- Joins a pallet stop's housing to the side of a track rail.
- Datum: a level 35 below the rail's underside, at the stop's middle.
- Rail: 40 high, from 35 to 75, with an 8 mm slot at 55. Its nut bar has two M8 threads, 44 to each side.
- Housing: flat back, top edge at 25, M8 holes 56 to each side at height 8. Its screws go in from the rail's side, with washers 16 across.
- Nothing may stand above the rail's top.
- Pallet lugs pass along the rail, 13 out from its face, with their lower edge at height 55.
- The stop takes a knock of 300 N along the track, at height 65 and 30 out from the rail's face.
- Quantity: 40 a year. Indoors.

The rail's side and the housing's back are parallel, so a flat plate between them is enough, with no bend. It is laser cut from 5 mm S235 and blackened.

Four 9 mm holes match the two patterns: ±44 at 55 for the rail, ±56 at 8 for the housing. The lower pair lies under the rail, where the washers reach up to 16 and the rail starts at 35. The housing's screws can therefore go in from behind while the plate is already on the rail.

The knock acts 30 mm out from the rail and tries to swing the plate off it: 300 x 30 = 9 N m, or about 100 N at each of two screws 88 apart. That is little for M8.

The plate measures 138 x 76 mm. It leaves 13 mm from the lower holes to the edges, enough for the washers, and ends 4 below the rail's top. The rail's screws need button heads: 5 + 4.4 = 9.4 mm stays 3.6 mm clear of the pallet lugs, while a cap screw's 8 mm head would touch them.

CAD program (CadQuery, mm):

```python
"""Stop hanger."""

import cadquery as cq

GRID = 40
HALF = GRID / 2
CLEAR = {4: 4.5, 5: 5.5, 6: 6.6, 8: 9, 10: 11, 12: 13, 16: 17}
CLAMP_H = 35
CLAMP_PITCH = 88
RAIL_H = CLAMP_H + HALF
RAIL_TOP = CLAMP_H + GRID
EAR_X, EAR_H, HANGER_T = 56, 8, 5

hanger = (
    cq.Workplane("XY")
    .center(0, (RAIL_TOP - 4 - 5) / 2)
    .rect(2 * EAR_X + 26, RAIL_TOP - 4 + 5)
    .extrude(HANGER_T)
    .edges("|Z")
    .fillet(5)
    .faces(">Z")
    .workplane(origin=(0, 0, 0))
    .pushPoints([p for s in (-1, 1) for p in ((s * CLAMP_PITCH / 2, RAIL_H), (s * EAR_X, EAR_H))])
    .hole(CLEAR[8])
)

result = hanger
```
